An operator sits at a machine cabinet with both knees inside it. The recess needs side and back walls that keep legs away from the wiring on the right and the air lines on the left.

From the middle of the cabinet's front face, x right, y rearward, z up from the recess's floor:
- The front skin, 1.2 mm thick, has an opening from x -545 to 496. The walls meet it from behind, flush with the opening's edges.
- Clear depth is 550 mm from the front face.
- A floor sheet at z = 0 and a roof sheet at z = 510.3 close the recess and are welded to the walls.
- A frame post stands on the right, with its face at x = 497.2.

Knees and shoes will knock the walls, so nothing sharp may face inward. One for each of 100 machines a year.

Three separate walls would put two welded seams at the rear corners, where knees rub and grinding is awkward. One sheet folded twice into a U avoids both. The folds leave smooth 1.3 mm inside radii.

DC01 folds and welds well. At 1.21 mm the right wall just fills the space between the opening's edge and the frame post, which then backs it against knocks. Floor and roof sheets hold the long edges.

Inside, the U is 1041 mm wide. Its legs start behind the front skin and reach 550 mm from the front face. It is 510.3 mm high, so it stands on the floor and meets the roof along its whole edge. The blank is a plain rectangle without holes, laser cut, and needs only two bends.

The model, in OpenSCAD:

```openscad
// Knee liner.

$fn = 96;

SKIN = 1.21;
THICK = 6.35;
BEND_R = 1.3;  // inside radius of a bend in SKIN sheet
TUBE = 38.1;
BASE_Z = 120;
RING_Z = BASE_Z + THICK;
FLOOR_Z = RING_Z + TUBE + SKIN;
KNEE_X = [-545, 496];
KNEE_DEPTH = 550;
APRON_Z = 676;
eps = 1;

left = KNEE_X[0] - SKIN;
right = KNEE_X[1] + SKIN;
back = KNEE_DEPTH + SKIN;

// The rectangle through the centres of the bends, run out past the open front.
module bend_centres() {
    r = BEND_R + SKIN;
    front = -10;
    translate([left + r, front])
        square([right - left - 2 * r, back - r - front]);
}

// The section of the sheet: two sides and a back, with square bends.
module folded() {
    difference() {
        offset(r = BEND_R + SKIN) bend_centres();
        offset(r = BEND_R) bend_centres();
        // open front
        translate([left - eps, SKIN - 20])
            square([right - left + 2 * eps, 20]);
    }
}

module knee_liner() {
    linear_extrude(height = APRON_Z - FLOOR_Z)
        folded();
}

knee_liner();
```
